Rod for an oil damper, four to a car, 400 a year. Distances are from the damper's top eye at normal ride height. From there the rod moves 10 mm up and 6 mm down.

An acetal piston, 2.3 mm thick with a 3.1 mm bore, has to be held from 25.45 to 27.75 mm, free to centre itself. The oil chamber's floor is at 34.4 mm, and whatever holds the piston should meet it at full droop. A rubber diaphragm above comes down to 13 mm. Two O-rings for a 3 mm rod end at 41.6 mm. The lower eye has an M3 hole that opens at 53 mm and is 8.8 mm deep.

With the wheel hanging, the rod pulls about 5 N; allow 50 N when a wheel drops. Silicone oil inside, dust outside.

The O-rings ask for a smooth 3 mm surface that doesn't rust, so I start from ground stainless bar, grade 303, and leave the running length untouched.

Two retaining clips hold the piston, each 0.6 mm thick in a groove of 2.3 mm diameter. They leave 0.1 mm of play, so the piston can centre itself. The lower clip ends at 28.4 mm and meets the chamber's floor after exactly 6 mm of droop. At 50 N the groove's section carries 50 / 4.15 = 12 MPa.

The rod starts at 24 mm. At full bump its top stands at 14 mm, 1 mm short of the diaphragm. It ends at 60 mm, inside the lower eye.

The lower end takes an M3 thread over 8 mm, from 52 mm down. At full bump that thread rises to 42 mm, just short of the O-rings, which it would otherwise cut. Both ends are chamfered, the lower one by 0.4 mm.

CAD program (CadQuery, mm):

```python
"""Damper rod. Z = 0 is the damper's top eye, and Z points down to the lower eye."""

import cadquery as cq

ROD_D = 3
ROD_TOP = 24
ROD_END = 60
CLIP_GROOVE = 2.3
CLIP_T = 0.6
CLIPS_AT = (24.8, 27.8)


def turned(outside):
    """A round body from its outside, a list of (diameter, Z) from the low end up."""
    section = [(0, outside[0][1]), *[(d / 2, z) for d, z in outside], (0, outside[-1][1])]
    return cq.Workplane("XZ").polyline(section).close().revolve(360, (0, 0), (0, 1))


def damper_rod_outline():
    groove = lambda z: [(ROD_D, z - 0.05), (CLIP_GROOVE, z - 0.05), (CLIP_GROOVE, z + CLIP_T + 0.05), (ROD_D, z + CLIP_T + 0.05)]
    return [(ROD_D - 0.4, ROD_TOP), (ROD_D, ROD_TOP + 0.2), *groove(CLIPS_AT[0]), *groove(CLIPS_AT[1]), (ROD_D, ROD_END - 0.4), (ROD_D - 0.8, ROD_END)]


result = turned(damper_rod_outline())
```
